Hatch cover of a small survey boat, opened several times a day on the bank.

Datum: the middle of the lid's top face; x across the boat, y aft.
- It closes on a raised rim, 246 × 146 at its top, and should shed rain outside it.
- A sponge ring on that rim, 236 × 136 outside and 7 wide, is squeezed from 4 to 2.6. It pushes the lid up with 73 N in all.
- Hinges: pin at y = −90.3, knuckles 9 across. Their leaves lie on top, with M3 screws at x = ±59 and ±81, y = −57.3.
- Latch: at y = 47, an M16 housing with flats at 14, for panels up to 4.5 thick. It must not turn in its hole.
- A stiffening box, 212 × 111, is bonded underneath.
- Sun, rain, −10 to 30 °C. It should match the boat's yellow shell.
- 60 a year.

A shallow cover at 60 a year, matching a coloured shell, calls for vacuum forming: ASA sheet holds its colour in the sun, and the tool is cheap. The bonded box takes the bending, so 2.5 mm of wall is enough, and the latch can grip it.

I make it 268 × 162 mm. That puts the skirt well outside the rim on every side, and keeps the front edge 5 mm clear of the hinge knuckles. The lid is 7 mm deep, so the skirt's edge hangs just below the rim's top and rain drips off outside the sponge. A deeper skirt would shed more, but it would need more room to swing past the rim.

The skirt has 5° of draft, to come off the male tool. Corners are rounded by 27 mm in plan and the top edge by 5 mm, which keeps the sheet from thinning.

Four 3.4 mm holes take the hinge screws. The latch's hole is punched with two flats, 14.2 mm apart, so the housing can't turn.

The model, in CadQuery:

```python
"""Lid."""

import math
import cadquery as cq

WALL = 2.5  # of the formed shells
EDGE_R = 5
BEDDING = 0.1
BACK_Y = 161
BACK_Z = 255
BACK_DRAFT = 8
AFT_Y = 115
AFT_Z = 239
AFT_SLOPE = 4.5
HATCH_MID = 136
COAMING_H = 15.5
GASKET_GAP = 2.6
LID_W = 268
LID_L = 162
LID_R = 27
LID_H = 7
LID_DRAFT = 5
LID_TOP = COAMING_H + GASKET_GAP + WALL
HINGE_X = 70
LEAF_T = 3
LONG_LEAF_HOLE = 33
LEAF_HOLE_X = 11
LATCH_Y = 47
LATCH_D = 16
LATCH_FLATS = 14
CUTOUT_PLAY = 0.2  # of a housing in its double-D hole
CLEAR = {3: 3.4, 4: 4.5}
SIDES = (1, -1)  # port, starboard


def sin(a):
    return math.sin(math.radians(a))


def cos(a):
    return math.cos(math.radians(a))


def facet(point, heading, lean):
    """A wall through point that faces heading (0 is port, -90 the bow) and leans in by lean."""
    return cq.Plane(point, (-sin(heading), cos(heading), 0), (cos(heading) * cos(lean), sin(heading) * cos(lean), sin(lean)))


def sloped(point, rise):
    """A deck through point that rises aft by that angle."""
    return cq.Plane(point, (1, 0, 0), (0, -sin(rise), cos(rise)))


AFT_DECK = sloped((0, AFT_Y, AFT_Z), -AFT_SLOPE)
BACK = facet((0, BACK_Y, BACK_Z), 90, BACK_DRAFT)
LEAF_LIFT = LEAF_T / 2 + BEDDING
LEAF_MID = AFT_DECK.toWorldCoords((0, HATCH_MID, LID_TOP + LEAF_LIFT))
HINGE_Y = (LEAF_LIFT - BACK.toLocalCoords(LEAF_MID).z) / AFT_DECK.yDir.dot(BACK.zDir)
LEAF_XS = [s * HINGE_X + x * LEAF_HOLE_X for s in SIDES for x in SIDES]
LID_HOLES = [(x, HINGE_Y + LONG_LEAF_HOLE) for x in LEAF_XS]


def lid_form(t):
    inset = t / cos(LID_DRAFT)
    outline = (
        cq.Sketch()
        .rect(LID_W - 2 * inset, LID_L - 2 * inset)
        .vertices()
        .fillet(LID_R - inset)
    )
    return (
        cq.Workplane("XY", origin=(0, 0, -LID_H))
        .placeSketch(outline)
        .extrude(LID_H - t, taper=LID_DRAFT)
        .faces(">Z")
        .edges()
        .fillet(EDGE_R - t)
    )


def double_d(d, flats, length):
    """A round with a flat on each side, from z = -length to length."""
    return (
        cq.Workplane("XY")
        .circle(d / 2)
        .extrude(length, both=True)
        .intersect(cq.Workplane("XY").box(flats, 2 * d, 2 * length))
    )


holes = cq.Workplane("XY").pushPoints(LID_HOLES).circle(CLEAR[3] / 2).extrude(LID_H, both=True)
# Double-D hole, which keeps the housing from turning.
cutout = double_d(LATCH_D + CUTOUT_PLAY, LATCH_FLATS + CUTOUT_PLAY, 2 * WALL).translate((0, LATCH_Y, 0))

result = lid_form(0).cut(lid_form(WALL)).cut(holes).cut(cutout)
```
